- Hand grip for a clamp screw under a cart rail, turned whenever the cart changes length.
- The screw is a standard M8 x 30 hexagon bolt, pointing up; its head is 13 mm across flats and 5.3 mm high. Knob and screw must never part or slip.
- Datum: the underside of the head, on the screw's axis.
- A coil spring of 11 mm outside diameter, round the shank, stands on the knob's upper side.
- With the clamp tight, a fixed boss lies 15 mm above the datum.
- A post stands 27 mm from the axis when the cart is short, and fingers must get between.
- Hand torque: about 3 N·m. Temperature: from -10 °C in winter up to 60 °C in a parked van.
- 20,000 a year.

Moulding the knob over the bolt's head keys the hexagon in the plastic, so there is no joint to work loose. PA6 with 30 % glass is stiff enough for that and stands the heat of a van.

The grip is 34 mm in diameter. With the post 27 mm from the axis, that leaves only 10 mm while the cart is short, and a finger is about 15 mm thick. So the rail's designer is asked to move the clamp screw, with its boss and its hole in the rail, 10 mm away from the post, to 37 mm; that leaves 20 mm. The knob itself stays the same. At 3 N·m a thumb and finger push with 3,000 / 34 = 88 N each, so twelve shallow flutes help them hold.

A solid disc would shrink unevenly. So the grip is a cup with a 2.5 mm floor and rim, round a 19 mm boss that holds the head. The boss has about 2 mm of plastic outside the hexagon's corners and closes 2.5 mm over the head's underside, which locks the head in and gives the spring its seat. That leaves 12.5 mm for the spring when the clamp is tight.

The walls have draft, so the part leaves the mould in a straight pull.

The part in FreeCAD (millimetres):

```python
"""Knob. Moulded over the head of the clamp screw."""

from math import cos, radians, sin, tan

import FreeCAD as App
import Part
from FreeCAD import Vector

KNOB_D = 34
KNOB_H = 8
KNOB_WALL = 2.5
KNOB_BOSS = 19
FLUTES, FLUTE_R, FLUTE_DEPTH = 12, 3, 0.8
CLAMP_D = 8
CLAMP_L = 30
HEX_FLATS, HEX_H = 13, 5.3  # ISO 4017 M8
DRAFT = 1


def hex_bolt(d, length):
    corner = HEX_FLATS / 2 / cos(radians(30))
    points = [
        Vector(corner * cos(radians(60 * i)), corner * sin(radians(60 * i)), 0)
        for i in range(6)
    ]
    head = Part.Face(Part.makePolygon(points + points[:1])).extrude(Vector(0, 0, HEX_H))
    shank = Part.makeCylinder(d / 2, length, Vector(0, 0, 0), Vector(0, 0, -1))
    return head.fuse(shank)


def make_clamp_screw():
    return hex_bolt(CLAMP_D, CLAMP_L).rotated(Vector(0, 0, 0), Vector(1, 0, 0), 180)


def circles_at(shape, z):
    return [e for e in shape.Edges if e.isClosed() and abs(e.Vertexes[0].Z - z) < 0.1]


r, boss, lean = KNOB_D / 2, KNOB_BOSS / 2, tan(radians(2 * DRAFT)) * KNOB_H
bottom = -HEX_H - KNOB_WALL
rim = bottom + KNOB_H

profile = [
    Vector(x, 0, z)
    for x, z in [
        (0, bottom), (r - lean, bottom), (r, rim), (r - KNOB_WALL, rim),
        (r - KNOB_WALL - lean, -HEX_H), (boss + lean, -HEX_H),
        (boss, KNOB_WALL), (0, KNOB_WALL),
    ]
]
knob = Part.Face(Part.makePolygon(profile + profile[:1])).revolve(
    Vector(0, 0, 0), Vector(0, 0, 1), 360
)

# both corners of the groove floor, then the boss top and the outer bottom edge
knob = knob.makeFillet(1, circles_at(knob, -HEX_H))
knob = knob.makeFillet(1, circles_at(knob, KNOB_WALL))
knob = knob.makeFillet(3, circles_at(knob, bottom))

flutes = []
for i in range(FLUTES):
    angle = radians(180 / FLUTES + i * 360 / FLUTES)
    distance = r + FLUTE_R - FLUTE_DEPTH
    base = Vector(distance * cos(angle), distance * sin(angle), bottom)
    flutes.append(Part.makeCone(FLUTE_R + lean, FLUTE_R, KNOB_H, base))

result = knob.cut(flutes).cut(make_clamp_screw()).removeSplitter()
Part.show(result)
```
